The upper housing of a 320 mm round floor robot carries a 283 g glass disc, 270 mm across and 2 mm thick, on 0.5 mm tape with its face 70 mm above the floor, and takes the robot's 23 N when it is lifted. From the robot's middle (x sideways, y rearward), chassis columns with 3.2 mm screw holes end at height 46 at (±54.4, -94.8), (±88.3, -19.9) and (±146, 9.6), and two cored for 2.9 mm screws end at height 32 at (±110, 68); wheel houses rise to a crown at 67.6 and at height 65.5 span x = ±94 to ±118, y = -10 to 16, a 28 mm button stands at (0, -89), and a dust bin with its top at 55.6 slides in from the rear, between 2 mm side panels whose outer faces lie at radius 160 and whose tops lie at 56. In front, a bumper hangs on the housing with its flange's underside at 67.8 and slides 3.5 mm rearward on 4 mm pegs at 0° and ±72°, on a radius of 145.2 about (0, -2.5), while sensors at 0° and ±50° look out below height 53; 100,000 are needed a year.

The housing has to be stiff, light and full of local detail, so I mould it in ABS with 2 mm walls. The deck's top lies at 67.5 mm, which leaves exactly the tape and glass below 70. The wheel houses would touch the deck, so two openings let their crowns through, 0.4 mm short of the glass.

Six posts come down to the front and side columns and take screws from below. At the rear, two hollow posts take screws from above, hidden under the glass. Shared by eight screws, lifting loads each with about 3 N.

Ahead, the skirt stands at radius 153 mm, and a ledge at 67.6, only 1.6 mm thick, carries the bumper's flange. Its three slots are 9 mm long; the nose slot is 6.8 mm wide, so the bumper can also yaw. The sensor notches open downward and need no slides. The parting climbs from the skirt's foot to the rear rim on faces that lean 3.5°. Four ribs end 0.2 mm above the bin.

The model, in FreeCAD:

```python
"""Top shell."""

import math

import FreeCAD as App
import Part
from FreeCAD import Vector

BODY_R, HEIGHT = 160, 70
WALL = 2
THIN = 1.6
DRAFT, PIN_DRAFT = 0.7, 0.55
SHUT_OFF = 3.5
SKIRT_R = 153
FRONT_TOP = 34
GAP_X = 137
GAP_Y = -2.7
GAP_SLOPE = 0.39
RIM_Z, RIM_ROUND, RING_R = 56, 13, 139
GLASS_R, GLASS_THICK = 135, 2
TAPE_THICK = 0.5
DECK_TOP = HEIGHT - GLASS_THICK - TAPE_THICK
DECK = DECK_TOP - WALL
WELLS = [(54.4, -94.8), (88.3, -19.9), (146, 9.6)]
WELL_TOP = 46
REAR_POST, REAR_POST_TOP = (110, 68), 32  # two screws under the glass hold the rear together
PILOT = {2: 1.55, 2.2: 1.7, 2.6: 2.0, 2.9: 2.3}  # cored holes for thread-forming screws
CLEAR = {2.2: 2.5, 2.6: 2.9, 2.9: 3.2}
BOSS = {2.2: 4.6, 2.6: 5.4, 2.9: 6.2}
BUMPER_Y = -2.5
BUMPER_TRAVEL = 3.5
BUMPER_WALL = 2.2
BAND_Z = (31, 52)
PEG_R = 145.2
PEG_ANGLES = (-72, 0, 72)
PEG_D = 4
PEG_SPARE = 1.5
PEG_PLAYS = (0.4, 2.8, 0.4)  # the nose peg lets the bumper yaw when one side is hit
MULLION = 3.9
NOTCH_HALF = 11.5  # half the width of the pair of notches that each sensor looks out through
BUTTON = (0, -89)
BUTTON_D = 28
HOUSE_X = (94.9, 117)
BRUSH = (104.3, -86.6)
CORNER_ANGLE = math.degrees(math.atan2(BRUSH[0], -BRUSH[1]))  # the corner sensors stand at BRUSH, the axis of a side brush, and look straight out
BIN_WING = (119, 102.5)
BIN_FRONT = 47
BIN_TOP = RIM_Z - 0.4
BAY_X, BIN_ROUND = BIN_WING[0] + 0.6, 7  # the opening for the bin, and its upper corners
SIDES = (1, -1)  # left, right
ORIGIN, UP = Vector(0, 0, 0), Vector(0, 0, 1)


def polar(r, angle, centre=(0, 0)):
    return centre[0] + r * math.cos(math.radians(angle)), centre[1] + r * math.sin(math.radians(angle))


def from_nose(r, angle, y=0):
    return polar(r, angle - 90, (0, y))


def both(*points):
    return [(side * x, y) for side in SIDES for x, y in points]


def symmetric(points):
    return [*points, *((-x, y) for x, y in reversed(points))]


def rect(x0, x1, y0, y1):
    return [(x0, y0), (x1, y0), (x1, y1), (x0, y1)]


def drawn_in(points, distance):
    """The counterclockwise polygon with each side moved inward."""
    corners, moved = [Vector(x, y, 0) for x, y in points], []
    for k, corner in enumerate(corners):
        before = corner - corners[k - 1]
        after = corners[(k + 1) % len(corners)] - corner
        n1 = Vector(-before.y, before.x, 0).normalize()
        n2 = Vector(-after.y, after.x, 0).normalize()
        shifted = corner + (n1 + n2) * (distance / (1 + n1.dot(n2)))
        moved.append((shifted.x, shifted.y))
    return moved


def prism(points, z0, z1, draft=DRAFT):
    """The polygon at its size on z0, drawn in by the draft toward z1."""
    far = drawn_in(points, abs(z1 - z0) * math.tan(math.radians(draft)))
    rings = [[Vector(x, y, z0) for x, y in points], [Vector(x, y, z1) for x, y in far]]
    low, high = sorted(rings, key=lambda ring: ring[0].z)
    loops = [low[::-1], high]
    for k in range(len(low)):
        n = (k + 1) % len(low)
        loops.append([low[k], low[n], high[n], high[k]])
    faces = [Part.Face(Part.makePolygon(loop + loop[:1])) for loop in loops]
    return Part.makeSolid(Part.makeShell(faces))


def pin(at, d, z0, z1, draft=DRAFT):
    """A round pin of diameter d on z0, drawn in by the draft toward z1."""
    end = d / 2 - abs(z1 - z0) * math.tan(math.radians(draft))
    (low, r0), (high, r1) = sorted([(z0, d / 2), (z1, end)])
    return Part.makeCone(r0, r1, high - low, Vector(at[0], at[1], low))


def cylinder(at, d, z0, z1):
    return Part.makeCylinder(d / 2, z1 - z0, Vector(at[0], at[1], z0))


def block(x0, x1, y0, y1, z0, z1, r):
    """A box with round upright edges."""
    box = Part.makeBox(x1 - x0, y1 - y0, z1 - z0, Vector(x0, y0, z0))
    return box.makeFillet(r, [e for e in box.Edges if e.BoundBox.ZLength > 1])


def round_top(solid, z, r):
    """The round solid with a fillet on its rim at z."""
    return solid.makeFillet(r, [e for e in solid.Edges if abs(e.CenterOfMass.z - z) < 1e-3])


def ahead(shift=0):
    """All that lies in front of the gap behind the bumper."""
    return symmetric([(180, -200), (180, GAP_Y + shift + GAP_SLOPE * (180 - GAP_X)), (GAP_X, GAP_Y + shift)])


def behind(shift=0):
    return symmetric([(GAP_X, GAP_Y + shift), (180, GAP_Y + shift + GAP_SLOPE * (180 - GAP_X)), (180, 200)])


def bin_crown(inset=0):
    """The bin seen from behind, with its round upper corners."""
    x, top = BAY_X - 0.4 - inset, BIN_TOP - inset
    corners = [Vector(px, 0, pz) for px, pz in symmetric([(x + 0.8, 0)])]
    corners = [corners[0], Vector(x, 0, top), Vector(-x, 0, top), corners[1]]
    solid = Part.Face(Part.makePolygon(corners + corners[:1])).extrude(Vector(0, BODY_R + 1, 0))
    edges = [e for e in solid.Edges if abs(e.CenterOfMass.z - top) < 1e-3 and e.BoundBox.YLength > 1]
    return solid.makeFillet(BIN_ROUND - inset, edges)


def shell_body(inset):
    """The top shell as one solid, inset from its outside."""
    low = 1 if inset else 0
    ledge = HEIGHT - BUMPER_WALL - 0.2 - 0.8 * inset
    foot = FRONT_TOP - low
    front = Part.makeCone(SKIRT_R - inset + 0.1 * inset, SKIRT_R - inset - 0.35, ledge - foot, Vector(0, 0, foot))
    front = round_top(front, ledge, 8 - 0.8 * inset).rotated(ORIGIN, UP, 90)
    foot, top = RIM_Z - low, HEIGHT - inset
    rear = Part.makeCone(BODY_R - inset, BODY_R - inset - 0.2, top - foot, Vector(0, 0, foot))
    rear = round_top(rear, top, RIM_ROUND - inset).rotated(ORIGIN, UP, -90)
    front = front.common(prism(ahead(1.5 + 4 * low), HEIGHT, FRONT_TOP - 1))
    rear = rear.common(prism(behind(inset), RIM_Z - low, HEIGHT + 1))
    deck = cylinder((0, 0), 2 * (RING_R - 2.5 + inset / 2), DECK_TOP - inset, HEIGHT + 1)
    return front.fuse(rear).cut(deck).removeSplitter()


def skirt_notches():
    """Where the rim sensors look out, on each side of a mullion."""
    width = NOTCH_HALF - MULLION / 2
    notches = [prism(rect(x, x + width, -SKIRT_R - 5, -SKIRT_R + 5), FRONT_TOP - 1, BAND_Z[1] + 1.5, SHUT_OFF) for x in (MULLION / 2, -NOTCH_HALF)]
    return [notch.rotated(ORIGIN, UP, angle) for angle in (0, CORNER_ANGLE, -CORNER_ANGLE) for notch in notches]


def shell_step():
    """Under the rear rim; its front leans, and the mould's parting climbs it."""
    return prism(behind(), RIM_Z, FRONT_TOP - 1, -SHUT_OFF)


middle = round_top(cylinder((0, 0), 2 * (BODY_R - 1), 0, HEIGHT - 1), HEIGHT - 1, RIM_ROUND - 1)
middle = middle.cut(cylinder((0, 0), 2 * (RING_R - 1), DECK + 1, HEIGHT))

shell = shell_body(0).fuse(pin((0, 0), 2 * RING_R, HEIGHT, DECK + 0.5, -DRAFT)).removeSplitter()
shell = shell.cut(shell_body(WALL))
for notch in skirt_notches():
    shell = shell.cut(notch)
shell = shell.cut(shell_step().cut(pin((0, 0), 2 * SKIRT_R - 0.8, RIM_Z, FRONT_TOP - 1, PIN_DRAFT)))  # rebates in the skirt's ends
shell = shell.cut(cylinder((0, 0), 2 * GLASS_R + 2, DECK_TOP, HEIGHT))
shell = shell.cut(cylinder(BUTTON, BUTTON_D + 0.5, DECK, DECK_TOP))
groove = cylinder((0, 0), 2 * RING_R + 1.8, HEIGHT - 0.3, HEIGHT).cut(cylinder((0, 0), 2 * RING_R + 0.6, HEIGHT - 0.3, HEIGHT))
shell = shell.cut(groove.rotated(ORIGIN, UP, -90))

corner_z = RIM_Z - BIN_ROUND + 2
corners = pin((0, 0), 2 * BODY_R, RIM_Z, corner_z).cut(pin((0, 0), 2 * (BODY_R - WALL), RIM_Z, corner_z, -DRAFT))
corners = corners.common(prism(rect(0.1 - BAY_X, BAY_X - 0.1, 0, BODY_R + 1), RIM_Z, corner_z))
corners = corners.cut(bin_crown(-0.5))
for corner in corners.Solids:
    shell = shell.fuse(corner)
shell = shell.removeSplitter()

pegs = [from_nose(PEG_R, angle, BUMPER_Y) for angle in PEG_ANGLES]
run = BUMPER_TRAVEL + PEG_SPARE
for (x, y), play in zip(pegs, PEG_PLAYS):
    half = (PEG_D + play) / 2
    shell = shell.cut(block(x - half, x + half, y - PEG_D / 2, y + PEG_D / 2 + run, DECK - 4, HEIGHT, 0.5))
for x0, x1 in ((HOUSE_X[0] - 1.6, HOUSE_X[1] + 1.6), (-HOUSE_X[1] - 1.6, -HOUSE_X[0] + 1.6)):
    shell = shell.cut(block(x0, x1, -11, 17, DECK, DECK_TOP, 1))  # for the crowns of the wheel houses

# Posts, and the guides of the bin and side panels
for at in both(*WELLS):
    shell = shell.fuse(pin(at, BOSS[2.9], WELL_TOP, HEIGHT, -DRAFT).common(middle))
    shell = shell.cut(pin(at, PILOT[2.9], WELL_TOP, DECK - 0.5, PIN_DRAFT))
    shell = shell.cut(Part.makeCone(PILOT[2.9] / 2 + 0.3, PILOT[2.9] / 2 - 0.1, 0.4, Vector(at[0], at[1], WELL_TOP)))
for at in both(REAR_POST):
    shell = shell.fuse(pin(at, 10.6, DECK + 0.5, REAR_POST_TOP))
    shell = shell.cut(pin(at, 7.4, DECK_TOP, REAR_POST_TOP + WALL))
    shell = shell.cut(cylinder(at, CLEAR[2.9], REAR_POST_TOP, REAR_POST_TOP + WALL))
for x in (-80, -30, 30, 80):
    rib = prism(rect(x - 0.7, x + 0.7, BIN_FRONT + (4 if x < 80 else 17), 150), HEIGHT, BIN_TOP + 0.2)
    shell = shell.fuse(rib.common(middle))
guide_r = BODY_R - WALL - 1.4
guide = prism(rect(guide_r - 1.3, guide_r + 1.3, -THIN / 2, THIN / 2), RIM_Z - 2.8, HEIGHT, -DRAFT)
for angle in (9, 21, 31):
    for turn in (angle, 180 - angle):
        shell = shell.fuse(guide.rotated(ORIGIN, UP, turn).common(middle))

result = shell.removeSplitter()
Part.show(result)
```
